On a six-rotor drone each arm is held at two places between two body plates. At each place two of these pieces, one on either plate, face each other round the arm. That makes 2,400 pieces a year, preferably all the same.

Measure from the arm's axis. The tube is 30 mm outside, sanded to ±0.05 mm, and is pushed in endwise while the clamp is loose. The plates' inner faces lie 20 mm above and below, with 3.2 mm holes 19 mm to each side. Screws can be reached only from outside the plates, and there is no room for a spanner between them. If one plate comes off, the pieces on the other must stay put. At the inner place an M3 screw also comes up on the centreline, through the tube's wall, to stop the arm from turning.

Full thrust loads the worse place with 723 N, upwards.

With no spanner between the plates, nuts are out, so the threads go into the piece itself. Each half has a clear hole on one side and an M3 hole, tapped from both ends, on the other. A short screw holds it to its own plate, and a long bolt through the opposite half enters the same thread from the other end. One shape then serves above and below.

It is 6061-T6, 46 mm wide and 10 mm thick, with outline and tube seat milled in one set-up. Bolts 19 mm out leave 2.4 mm of metal on either side of the clear hole, towards the tube and towards the edge.

Each half stops 0.3 mm short of the axis, so a pair has 0.6 mm to close on a thin tube. A 0.8 mm lead-in at one mouth lifts the loose upper half as the tube arrives. The M3 hole in the middle, through 5 mm of metal, takes the keying screw.

The model, in CadQuery:

```python
"""Root clamp. Both halves are alike. Each is screwed to its own plate, and takes the bolt that comes through the other."""

import cadquery as cq

ARM_D = 30
PITCH = {2.5: 0.45, 3: 0.5}
CLEAR = {2.5: 2.7, 3: 3.2}
CLAMP_W = 46
CLAMP_T = 10
CLAMP_H = 40
CLAMP_GAP = 0.6
BOLT_SPAN = 38
CLAMP_TAP, CLAMP_LEAD = 9, 0.8  # the lead-in lifts the loose upper half onto the tube

y, top, low, mouth = BOLT_SPAN / 2, -CLAMP_GAP / 2, -CLAMP_H / 2, CLAMP_T / 2

# Across the arm: the lower half, about the tube's axis.
clamp = (
    cq.Workplane("XY", origin=(0, 0, low))
    .box(CLAMP_T, CLAMP_W, top - low, centered=(True, True, False))
    .edges("|X and <Z")
    .fillet(1)
    .cut(cq.Workplane("YZ").circle(ARM_D / 2).extrude(CLAMP_T, both=True))
)

for at, d in ((y, CLEAR[3]), (-y, 3 - PITCH[3]), (0, 3)):  # the middle one is M3, for the screw that keys the tube in the inner lower half
    clamp = clamp.cut(cq.Workplane("XY", origin=(0, at, low)).circle(d / 2).extrude(top - low))

for z in (top - CLAMP_TAP, low):  # M3 from both ends
    clamp = clamp.cut(cq.Workplane("XY", origin=(0, -y, z)).circle(3 / 2).extrude(CLAMP_TAP))

lead_in = (
    cq.Workplane("XY")
    .polyline([
        (mouth - CLAMP_LEAD, 0),
        (mouth - CLAMP_LEAD, ARM_D / 2),
        (mouth, ARM_D / 2 + CLAMP_LEAD),
        (mouth, 0),
    ])
    .close()
    .revolve(360, (0, 0, 0), (1, 0, 0))
)

result = clamp.cut(lead_in)
```
